An AGV charges by driving against a dock, whose sprung contacts press on two of these plates at its front. 600 a year.
- Current: 15 A at about 55 V, several times a day.
- It sits in a pocket of an insulating carrier: 84.4 x 36.4, corners 4.2, with the carrier's rim 3 above the pocket's floor.
- The contact face must stand at least 1 proud of that rim.
- Two M4 threads in the carrier, 35 either side of the middle, hold it.
- An M6 stud in the middle takes the current to a cable behind the carrier.
- The dock's contacts slide a little as the robot arrives, so nothing may stick out of the face.

The plate has to conduct, wear slowly and stay smooth. Copper does this without plating: 15 A through 36 x 5 mm is under 0.1 A/mm², so it doesn't warm noticeably.

It is laser-cut to 84 x 36 with corners of 4, which leaves 0.2 all round in the pocket. The screws set the thickness rather than the current. The countersink for the M6 stud is about 3.4 deep, and in 5 mm copper it leaves solid metal under the head. The same 5 mm brings the face 2 above the carrier's rim, so the dock's contacts touch copper first.

All three holes are countersunk, the M4 ones at 35 and the M6 one in the middle. No head stands in the way of a sliding contact, and the stud's cone gives the current a broad seat. Tumbling takes the burr off the edges.

The part in CadQuery (millimetres):

```python
"""Charge plate."""

import cadquery as cq

CHARGE_PLATE = (84, 36, 5)
CHARGE_SCREW_Y = 35
CLEAR = {3: 3.4, 4: 4.5, 5: 5.5, 6: 6.6, 8: 9, 10: 11}
SIDES = (-1, 1)


def countersunk(body, points, d):
    """Through holes for ISO 10642 screws, whose heads lie at the points on the top face."""
    return (
        body.faces(">Z")
        .workplane(origin=(0, 0, 0))
        .pushPoints(points)
        .cskHole(CLEAR[d], 2 * 1.12 * d, 90)
    )


part = (
    cq.Workplane("XY")
    .box(*CHARGE_PLATE, centered=(True, True, False))
    .edges("|Z")
    .fillet(4)
)
part = countersunk(part, [(s * CHARGE_SCREW_Y, 0) for s in SIDES], 4)
part = countersunk(part, [(0, 0)], 6)

result = part
```
